- Holds the lower die of a hand rivet press above the cast-iron base
- Datum: the flat boss on the base, with a 9.6 mm socket running 17.5 mm down into a waste chute
- An M5 screw in the base, its axis 5 mm below the datum, clamps the holder from the side; the holder must still lift out after use
- Customers' dies: 9.525 mm plain shanks up to 14 mm long, with a shoulder; they must not lift out with the work
- Work must lie at least 25 mm above the base, with bags and cuffs hanging round the holder
- The upper tool's face comes as low as 53.5 mm above the datum at rest; leave 20 mm below it
- Punch waste up to 4 mm across drops through
- Load: 1.7 kN down, 4 kN once
- 3,000 a year, dry workshop

The rim may stand between 25 and 33.5 mm above the boss; I choose 29.5 mm. A body only 14.5 mm across lets sewn work hang close round it.

It is turned from free-cutting steel bar and zinc plated. Shank and shoulder are cut in one chucking, so the holder stands square. The shoulder takes the force: 4 kN over its 93 mm² is 43 MPa on the iron.

The die seat is 9.6 mm in diameter and 16 mm deep, so a 14 mm shank never touches bottom and the die rests on the rim. An M3 side hole, 4.5 mm below the rim, takes a small screw that keeps the die down. From the seat's floor a 5 mm hole runs through the shank for the waste.

The shank is 9.55 mm by 17 mm and ends short of the chute. Where the M5 screw bears, a groove 5 mm wide and 8.9 mm in diameter keeps any burr below the fit, so the holder still lifts out.

The model, in CadQuery:

```python
"""Die holder."""

from math import radians, tan
import cadquery as cq

BOSS_Z = 27.5
SOCKET_D = 9.6  # takes the 3/8 inch shank of a lower die
BASE_SCREW_Z = 22.5
PLAY = 0.05
HOLDER_D, HOLDER_H, DIE_D, EDGE_BREAK = 14.5, 29.5, SOCKET_D, 0.3
SHANK_D, SHANK_L, DIE_DEPTH, SLUG_D = SOCKET_D - PLAY, 17, 16, 5
SHANK_RELIEF = (8.9, 0.8)
SHANK_GROOVE = (8.9, 5)  # keeps the base screw's burr off the fit
SHANK_GROOVE_Z = BASE_SCREW_Z - BOSS_Z - SHANK_GROOVE[1] / 2
DIE_SCREW_D = 3
DIE_SCREW_AT = 25


def drilled(d, depth):
    """A blind hole down from z = 0, with the drill's 140 degree point."""
    return (
        cq.Workplane("XZ")
        .polyline([(0, 0), (0, -depth - d / 2 * tan(radians(20))), (d / 2, -depth), (d / 2, 0)])
        .close()
        .revolve(360, (0, 0, 0), (0, 1, 0))
    )


def groove(d, width):
    """The ring that a groove takes out of a shaft, up from z = 0."""
    return cq.Workplane("XY").circle(d).circle(d / 2).extrude(width)


shank = (
    cq.Workplane("XY")
    .circle(SHANK_D / 2)
    .extrude(-SHANK_L)
    .edges("<Z")
    .chamfer((SHANK_D - SHANK_RELIEF[0]) / 2)
    .cut(groove(*SHANK_RELIEF).translate((0, 0, -SHANK_RELIEF[1])))
    .cut(groove(*SHANK_GROOVE).translate((0, 0, SHANK_GROOVE_Z)))
)

die_screw = (
    cq.Workplane("YZ")
    .center(0, DIE_SCREW_AT)
    .circle(DIE_SCREW_D / 2)
    .extrude(HOLDER_D)
)

result = (
    cq.Workplane("XY")
    .circle(HOLDER_D / 2)
    .extrude(HOLDER_H)
    .union(shank)
    .faces(">Z")
    .workplane()
    .hole(SLUG_D)
    .cut(drilled(DIE_D, DIE_DEPTH).translate((0, 0, HOLDER_H)))
    .edges(">Z")
    .chamfer(EDGE_BREAK)
    .cut(die_screw)
)
```
